- Carries one battery of a field rover and closes the opening in the tub's floor through which the battery is lowered.
- Datum: centre of the opening, on the floor's underside.
- Opening: 366 x 226 mm. M6 nuts in the floor at x = −150, 0 and 150, y = ±128.
- Battery: 14.5 kg, 360 x 220 mm, standing on the datum plane, with M8 threads in its underside at x = ±168, y = ±98.
- Neighbouring parts under the floor leave a room of 388 x 288 mm.
- Load: five times the battery's weight, 711 N, on rough ground.
- Stones and splashes from below. It is taken off in the field by two people with hand tools.
- Yearly need: 2.

A flat plate is enough here. The battery's feet stand only 30 mm inside the rows of floor screws, so the plate bends over a short lever. Half of 711 N on 30 mm is 10.7 N m. Across the 380 mm length, less two 9 mm holes, 3 mm sheet has a section modulus of 543 mm³ and sees about 20 MPa. That is low for 5052-H32, so there are no folded edges or ribs to catch stones.

The outline is 380 x 280 mm with 8 mm corners. It laps the opening by 7 mm at the ends and 27 mm along the sides, where the screws are, and leaves 4 mm to the neighbours all round.

Four 9 mm holes take the battery's screws and six 6.6 mm holes the floor's. Battery and tray are joined on the bench and lifted in as one. The blank is laser cut and painted.

CAD program (build123d, mm):

```python
"""Battery tray."""

import math
from dataclasses import dataclass
from build123d import *

CLEAR = {2: 2.4, 2.5: 2.9, 3: 3.4, 4: 4.5, 5: 5.5, 6: 6.6, 8: 9, 10: 11, 12: 13.5}
TUB_T = 3
TRAY = (380, 280)
TRAY_SCREW_Y = 128
TRAY_PITCH = 150
X, Y, Z = (1, 0, 0), (0, 1, 0), (0, 0, 1)


def face(origin, normal):
    """A plane to drill into or to screw onto. Its own x is the piece's x, or y on a face that looks along x."""
    return Plane(origin, x_dir=Y if abs(normal[0]) > 0.9 else X, z_dir=normal)


def level(z, way=1):
    return face((0, 0, z), (0, 0, way))


def grid(xs, ys):
    return [(x, y) for x in xs for y in ys]


def both(v):
    return -v, v


def outline(corners, plane=Plane.XY):
    """A face through corners (u, v); a third number rounds that corner, or chamfers it if negative."""
    points, edges, ends = [Vector(*c[:2]) for c in corners], [], []
    for k, (corner, p) in enumerate(zip(corners, points)):
        size = corner[2] if len(corner) > 2 else 0
        a, b = (points[k - 1] - p).normalized(), (points[(k + 1) % len(points)] - p).normalized()
        half = math.radians(a.get_angle(b)) / 2
        back = size / math.tan(half) if size > 0 else -size
        ends.append((p + a * back, p + b * back))
        if size > 0:
            edges.append(Edge.make_three_point_arc(ends[-1][0], p + (a + b).normalized() * size * (1 / math.sin(half) - 1), ends[-1][1]))
        elif size:
            edges.append(Edge.make_line(*ends[-1]))
    edges += [Edge.make_line(p[1], q[0]) for p, q in zip(ends, ends[1:] + ends[:1]) if (q[0] - p[1]).length > 1e-6]
    flat = Face(Wire(edges))
    return plane * (flat if flat.normal_at().Z > 0 else -flat)


def holes(plane, points, *steps, sink=0):
    """Holes into a face: each step is a diameter and the depth that it reaches; sink is a countersink's diameter."""
    section, top = [(0, 0)], 0
    if sink:
        top = (sink - steps[0][0]) / 2
        section.append((sink / 2, 0))
    for d, depth in steps:
        section += [(d / 2, -top), (d / 2, -depth)]
        top = depth
    tool = Solid.revolve(Face(Wire.make_polygon([(r, 0, z) for r, z in [*section, (0, -top)]])), 360, Axis.Z)
    add([plane.location * Pos(*p) * tool for p in points], mode=Mode.SUBTRACT)


def block(xs, ys, zs, radius=0, mode=Mode.ADD):
    """A box between these limits, with its upright edges rounded."""
    extrude(outline([(xs[0], ys[0], radius), (xs[1], ys[0], radius), (xs[1], ys[1], radius), (xs[0], ys[1], radius)], level(zs[0])), zs[1] - zs[0], dir=Z, mode=mode)


@dataclass(frozen=True)
class Case:
    """A unit that stands on z = 0, is screwed from below and has its sockets on top."""
    size: tuple
    screw: int
    sockets: int
    fins: bool = False

    @property
    def feet(self): return grid(both(self.size[0] / 2 - 12), both(self.size[1] / 2 - 12))

    def socket(self, k):
        return (self.size[0] - 12) * ((k + 0.5) / self.sockets - 0.5), 13 - self.size[1] / 2, self.size[2] + 8


BATTERY = Case((360, 220, 165), 8, 2)
TRAY_SCREWS = grid((-TRAY_PITCH, 0, TRAY_PITCH), both(TRAY_SCREW_Y))

with BuildPart() as tray:
    block(both(TRAY[0] / 2), both(TRAY[1] / 2), (-TUB_T, 0), 8)
    holes(level(0), BATTERY.feet, (CLEAR[BATTERY.screw], TUB_T))
    holes(level(0), TRAY_SCREWS, (CLEAR[6], TUB_T))

result = tray.part
```
